- Fixed half of the joint where a drone's rotor arm folds 90° sideways.
- Datum: x back from the joint's face, y towards the folding side, z along the fold's axis.
- Boom: carbon tube, 20 outside, ending at x 14, with a 3.05 mm hole through both walls along z at x 27.5.
- Fold pin: 3 x 12, pressed in at x 3.4, y 8.75. On it turns a steel link, 3.8 thick and 5.8 wide, with two disc springs, 6 across, that need 0.55 more beside it.
- Locking sleeve: plain bore 24.35 over the front of the joint; M26 x 1.5 thread, at x 7 to 19 when locked.
- Three 2.8 mm motor leads pass through in a sleeve grommet of 9 mm bore, for a 12 mm hole.
- Locked, the face carries 10 N m from the rotor's 40 N, 252 mm away.
- Outdoors, turned by hand daily; 1,200 a year.

Nearly everything here is round and concentric, so the knuckle is turned and threaded from 6061-T6 bar. The slot and the rounded corner follow on the mill, then it is anodised against wear.

The front 10 mm is a 24.2 mm pilot that guides the sleeve before the thread engages. The M26 thread starts behind it and gives six turns when locked. A 17 mm deep socket takes the boom, and tapped cross holes at x 27.5 take two M3 screws that reach into the tube's holes. A 12 mm bore carries the grommet.

The thinnest ring that carries the bending is 1.85 mm thick, at the thread's relief over the socket. With 40 N at 275 mm it sees 11,000 / 656 = 17 MPa, far below yield.

The slot is 4.45 mm wide: link, springs and 0.1 mm of play. The corner beyond the pin is rounded to 3.37 mm about the pin's axis, since a square one would stop the arm from swinging.

The part in FreeCAD (millimetres):

```python
"""Boom knuckle."""

import FreeCAD as App
import Part
from FreeCAD import Vector

PIN_OFFSET = 8.75
PIN_SETBACK = 3.4
PIN_D = 3
LINK_T = 3.8
PIN_SEAT = PIN_D - 0.02
NOSE_RELIEF = 0.03
PILOT_D, KNUCKLE_BORE, SOCKET_D, SPOT_D, SPOT_Z = 24.2, 12, 20.2, 5, 6
FOLD_DISC_ROOM = 0.55
BOOM_KNUCKLE, BOOM_SOCKET, BOOM_SCREW_X, BOOM_SLOT = 31, 17, 27.5, 9.5
LOCK_THREAD = 26
LOCK_THREAD_SPAN = (10, 21.5)
LOCK_RELIEF = 3
RELIEF_D = 23.9


def turned(profile):
    """Revolves points (x, diameter) about X."""
    points = [Vector(x, 0, d / 2) for x, d in profile]
    face = Part.Face(Part.makePolygon(points + points[:1]))
    return face.revolve(Vector(0, 0, 0), Vector(1, 0, 0), 360)


def link_slot(length, wider=0.0):
    r = (LINK_T + 0.1 + wider) / 2
    y, z = 5, -wider / 2
    sides = Part.makePolygon([
        Vector(length - r, y, z + r),
        Vector(-length, y, z + r),
        Vector(-length, y, z - r),
        Vector(length - r, y, z - r),
    ])
    end = Part.Arc(Vector(length - r, y, z - r), Vector(length, y, z), Vector(length - r, y, z + r))
    return Part.Face(Part.Wire(sides.Edges + [end.toShape()])).extrude(Vector(0, 10, 0))


def pin_hole(x):
    return [
        Part.makeCylinder(PIN_SEAT / 2, 24, Vector(x, PIN_OFFSET, -12)),
        Part.makeCylinder(SPOT_D / 2, 10, Vector(x, PIN_OFFSET, SPOT_Z)),
    ]


(start, end), length = LOCK_THREAD_SPAN, BOOM_KNUCKLE
knuckle = turned([
    (0, KNUCKLE_BORE),
    (0, PILOT_D - 0.8),
    (0.4, PILOT_D),
    (start, PILOT_D),
    (start + 0.9, LOCK_THREAD),
    (end, LOCK_THREAD),
    (end, RELIEF_D),
    (end + LOCK_RELIEF, RELIEF_D),
    (end + LOCK_RELIEF, LOCK_THREAD),
    (length, LOCK_THREAD),
    (length, SOCKET_D + 0.8),
    (length - 0.4, SOCKET_D),
    (length - BOOM_SOCKET, SOCKET_D),
    (length - BOOM_SOCKET, KNUCKLE_BORE),
])

# the outboard corner is rounded about the pin, so that the arm can swing
corner = Part.makeBox(10, 10, 30, Vector(PIN_SETBACK - 10, PIN_OFFSET, -15))
corner = corner.cut(Part.makeCylinder(PIN_SETBACK - NOSE_RELIEF, 30, Vector(PIN_SETBACK, PIN_OFFSET, -15)))
knuckle = knuckle.cut(corner)

screw_hole = Part.makeCylinder(3 / 2, 30, Vector(BOOM_SCREW_X, 0, -15))
knuckle = knuckle.cut([link_slot(BOOM_SLOT, FOLD_DISC_ROOM), *pin_hole(PIN_SETBACK), screw_hole])

result = knuckle.removeSplitter()
Part.show(result)
```
